Three stair sensors per robot vacuum, 300,000 a year, each shine infrared light at the floor and measure what returns, so lamp and eye must not see each other inside. With x across the sensor from its centre and z up from the floor, a 40 × 11.5 mm circuit board lies at z 23.2 with the lamp and the eye beneath it at x ±9, a connector's pins between them, and screw holes at x ±16.2, 1.9 mm nearer the robot's centre. Two lenses, 5.9 mm in diameter with a 1.6 mm rim, belong at x ±6.3; chassis and bumper leave an opening 27.6 mm wide, from 4.6 mm behind the sensor's centre to 5 mm ahead of it, and a ledge at z 22.1, and nothing but the lenses may lie below z 14, where door sills pass.

Stray light is the problem, so material and shape both block it. Carbon-black ABS stops infrared, where a dye-black plastic may let it through. Lamp and eye each get a chamber, 6 × 5.8 mm, which the board closes from above.

From each chamber a 5 mm shaft leads down to its own lens. The lenses sit 2.7 mm nearer the middle than lamp and eye, so the two beams lean inward and cross below the housing.

Each lens is glued into a 6 mm seat, 1.6 mm deep. The underside is at z 14.4, above the sills, and has a shallow groove between the lenses.

A flange, 40 × 9.2 mm and 1.1 mm thick, rests on the chassis's ledge. Its two 2.5 mm holes match the board's, so one pair of screws clamps both. A pocket in the middle clears the connector's pins, and a deeper core there thins the moulding. A pocket 2.2 mm front to back would clear the pins, but leave a block nearly 4 mm thick between that core and each chamber, beside walls of about 1.4 mm, and the block would sink under the board. The pocket is therefore 6 mm front to back, which just takes in the core, and 2.5 mm deep, which leaves about 1.2 mm of wall to each chamber and shaft. All cavities open up or down, so the mould needs no slide.

The model, in OpenSCAD:

```openscad
// Sensor housing.

$fn = 96;
eps = 0.001;

DRAFT = 1;
RAMP_TOP = 13.6;
CLEAR = 2.5;
SENSOR = [27, 8.6];
LENS_X = 6.3;
SENSOR_EAR = [16.2, -1.9];
SENSOR_SEAT = 22.1;
SENSOR_TOP = 23.2;
SENSOR_BOARD = [40, 11.5];
SENSOR_FACE = RAMP_TOP + 0.8;  // the lenses lie above the bumper's lower edge, clear of sills
LENS_D = 6;
LENS_T = 1.6;
LENS_LEAD = 0.15;
// lamp and eye stand wider than their lenses, so that their beams cross
OPTO_X = 9;
SHAFT_D = 5;
SHAFT_TOP = 19.5;
CORE_DRAFT = 0.55;

// A rounded block from z0 down to z1; it narrows on the way and overlaps by eps at z0.
module drafted(size, radius, z0, z1, x = 0) {
    hull()
        for (sx = [-1, 1], sy = [-1, 1])
            translate([x + sx * (size[0] / 2 - radius), sy * (size[1] / 2 - radius), z1])
                cylinder(h = z0 - z1 + eps,
                         r1 = radius - (z0 - z1) * tan(DRAFT),
                         r2 = radius + eps * tan(DRAFT));
}

module board_flange() {
    radius = 2;
    translate([0, 0, SENSOR_SEAT])
        linear_extrude(SENSOR_TOP - SENSOR_SEAT)
            offset(r = radius)
                square([SENSOR_BOARD[0] - 2 * radius, 9.2 - 2 * radius], center = true);
}

module groove() {
    depth = 0.4;
    top = 2 - depth * tan(30);
    mouth = 2 + eps * tan(30);
    translate([0, 0, SENSOR_FACE])
        rotate([90, 0, 0])
            linear_extrude(10, center = true)
                polygon([[-mouth, -eps], [mouth, -eps], [top, depth], [-top, depth]]);
}

// A seat for the lens with a lead-in chamfer, and a drafted hole above it
module lens_hole() {
    shaft_h = SHAFT_TOP - SENSOR_FACE;
    translate([0, 0, SENSOR_FACE]) {
        cylinder(h = shaft_h + eps, d1 = SHAFT_D, d2 = SHAFT_D - 2 * shaft_h * tan(CORE_DRAFT));
        rotate_extrude()
            polygon([
                [0, -eps],
                [LENS_D / 2 + LENS_LEAD + eps, -eps],
                [LENS_D / 2, LENS_LEAD],
                [LENS_D / 2, LENS_T],
                [0, LENS_T]
            ]);
    }
}

difference() {
    union() {
        drafted(SENSOR, 1, SENSOR_SEAT, SENSOR_FACE);
        board_flange();
    }

    groove();  // groove between the lenses

    // Lamp and eye each have a black chamber, which the board shuts, and a shaft down to a lens of their own
    for (side = [1, -1]) {
        drafted([6, 5.8], 0.7, SENSOR_TOP, SHAFT_TOP, side * (OPTO_X + 0.15));
        drafted([1.8, 5.4], 0.6, SHAFT_TOP, SENSOR_FACE + 1.4, side * 11.15);
        translate([side * LENS_X, 0, 0])
            lens_hole();
    }

    // Between them, a core and room for the socket's pins, which takes in the core so that no thick block sinks beside it
    drafted([4.4, 5.8], 0.5, SENSOR_TOP, SENSOR_FACE + 1.7);
    drafted([10, 6], 0.5, SENSOR_TOP, SENSOR_TOP - 2.5);

    for (side = [1, -1])
        translate([side * SENSOR_EAR[0], SENSOR_EAR[1], SENSOR_SEAT - eps])
            cylinder(h = SENSOR_TOP - SENSOR_SEAT + 2 * eps, d = CLEAR);
}
```
